The middle housing of a servo motor grips the wound stator, carries away its heat and joins the two end housings. Stations run rearward from its front end.

1. The steel stator stack is 128.2 (-0.01/+0.1) across and 70 long, with its front face at 25.5. It must be held against 14 N m, without pins, up to 130 °C. The winding's ends are 125 across and reach from 9 to 114.5.
2. The front flange's spigot is 125.98 across and 8.5 long. The rear housing's is 127.98 across and 6 long, and its face lies at 116. Both carry O-rings that seal in this part.
3. Each end housing is held by four M6 screws at (±62, ±37.5), reaching in up to 17, and clocked by a 4 mm dowel at (-36, 63), 5 deep.
4. Four M10 screws on a 165 circle, on the diagonals ahead of this part, need a socket 24 across to pass along it.
5. A terminal box overhangs the last 16 mm, its underside 70.5 above the axis.

Quantity: 1,500 a year.

The grip decides this part. A shrink fit needs an even, sound wall, and an extrusion in 6063-T6 gives that without draft or pores. It is sawn a little over length, then bored, faced to 116 mm and tapped.

From 25.5 to 95.5 the bore is sized to its own measured stack, 0.20 to 0.24 mm under it, and the two stay together from then on. The model has 127.98 mm, for a stack of 128.2 mm. Aluminium outgrows steel by about 0.0015 mm per kelvin here, or 0.165 mm from 20 to 130 °C, which leaves at least 0.035 mm of grip. A plain 128 mm bore for stack and spigot alike would lose its grip at 120 °C with both sizes at their loosest, 128.19 in 128.04 mm, 10 °C short of the brief. Behind the stack, the rear spigot's seat is 128 mm. The housing goes on at 180 °C, when this seat is nearly 0.5 mm wider and passes even a stack of 128.3 mm. Cold, the hoop stress is about 0.2/128 x 69 GPa = 108 MPa, and 129 MPa at 0.24 mm.

Ahead of the stack the bore steps down to 126 mm; the stack goes in from the rear and stops on that shoulder. Short tapers at both mouths lead the O-rings in.

Outside, four flats lie 70 mm from the axis. Between them run reliefs of 12 mm radius for the socket. Flats and reliefs both leave 6 mm of wall round the stack, and the metal between them takes the M6 threads, 19 mm deep.

The part in FreeCAD (millimetres):

```python
"""Stator housing."""

import math
import FreeCAD as App
import Part
from FreeCAD import Vector

HOUSING_AT = 16.5
REAR_AT = 132.5
STACK_AT = 42
PITCH = {3: 0.5, 4: 0.7, 5: 0.8, 6: 1, 8: 1.25}
DOWEL_D = 4
DOWEL_L = 10
DOWEL_SPOT = (-36, 63)
BODY, FLAT, RELIEF_R = 140, 92, 12
EDGE_R, SEAM = 1.5, 0.5
TIE_X, TIE_Y, TIE_SCREW, TIE_DEPTH = 62, 37.5, 6, 19  # the screws that hold flange and rear housing
TIE_SPOTS = [(i * TIE_X, j * TIE_Y) for i in (-1, 1) for j in (-1, 1)]
FRONT_SEAT_D = 126
REAR_SEAT_D = 128
STACK = 70
GRIP_D = 127.98  # for a stack of 128.2; each bore is sized 0.20 to 0.24 under its own measured stack


def polar(r, angle):
    return r * math.cos(math.radians(angle)), r * math.sin(math.radians(angle))


def turn(point, angle):
    """A point turned about the origin; its radius goes with it."""
    c, s = polar(1, angle)
    return (point[0] * c - point[1] * s, point[0] * s + point[1] * c, *point[2:])


def outline(points):
    """A face through square corners (x, y, radius)."""
    arcs = []
    for i, (x, y, r) in enumerate(points):
        corner = Vector(x, y, 0)
        before = points[i - 1]
        after = points[(i + 1) % len(points)]
        u = (Vector(before[0], before[1], 0) - corner).normalize()
        v = (Vector(after[0], after[1], 0) - corner).normalize()
        middle = corner + (u + v) * (r * (1 - math.sqrt(0.5)))
        arcs.append((corner + u * r, middle, corner + v * r))
    edges = []
    for i, (start, middle, end) in enumerate(arcs):
        edges.append(Part.LineSegment(arcs[i - 1][2], start).toShape())
        edges.append(Part.Arc(start, middle, end).toShape())
    return Part.Face(Part.Wire(edges))


def room(wall):
    """The space inside a wall that runs along the axis."""
    points = [(0, wall[0][1]), (0, wall[-1][1]), *reversed(wall), (0, wall[0][1])]
    half_section = Part.Face(Part.makePolygon([Vector(x, 0, z) for x, z in points]))
    return half_section.revolve(Vector(0, 0, 0), Vector(0, 0, 1), 360)


def drilled(spot, z, way, d, depth):
    """A hole in a face that looks along +z, or along -z."""
    return Part.makeCylinder(d / 2, depth, Vector(spot[0], spot[1], z), Vector(0, 0, -way))


def tapped(spot, z, way, size, depth):
    return [drilled(spot, z, way, size, depth),
            drilled(spot, z, way, size - PITCH[size], depth + 3 * PITCH[size])]


def body_corners():
    """The cross-shaped section: four flats, and a relief behind each mounting hole."""
    far, near = BODY / 2, FLAT / 2
    quarter = [(far, near, EDGE_R), (near, near, RELIEF_R), (near, far, EDGE_R)]
    return [turn(p, 90 * k) for k in range(4) for p in quarter]


HOUSING_L = REAR_AT - HOUSING_AT
HOUSING_BORE = [(FRONT_SEAT_D / 2 + 0.6, 0), (FRONT_SEAT_D / 2, 1), (FRONT_SEAT_D / 2, STACK_AT - HOUSING_AT),
                (GRIP_D / 2, STACK_AT - HOUSING_AT), (GRIP_D / 2, STACK_AT + STACK - HOUSING_AT),
                (REAR_SEAT_D / 2, STACK_AT + STACK - HOUSING_AT),
                (REAR_SEAT_D / 2, HOUSING_L - 1), (REAR_SEAT_D / 2 + 0.6, HOUSING_L)]

housing = outline(body_corners()).extrude(Vector(0, 0, HOUSING_L))
rims = [e for e in housing.Edges if abs(e.Vertexes[0].Z - e.Vertexes[-1].Z) < 1e-6]
housing = housing.makeChamfer(SEAM, rims)
housing = housing.cut(room(HOUSING_BORE))
for z, way in ((0, -1), (HOUSING_L, 1)):
    for spot in TIE_SPOTS:
        for hole in tapped(spot, z, way, TIE_SCREW, TIE_DEPTH):
            housing = housing.cut(hole)
    housing = housing.cut(drilled(DOWEL_SPOT, z, way, DOWEL_D, DOWEL_L / 2))

result = housing
Part.show(result)
```
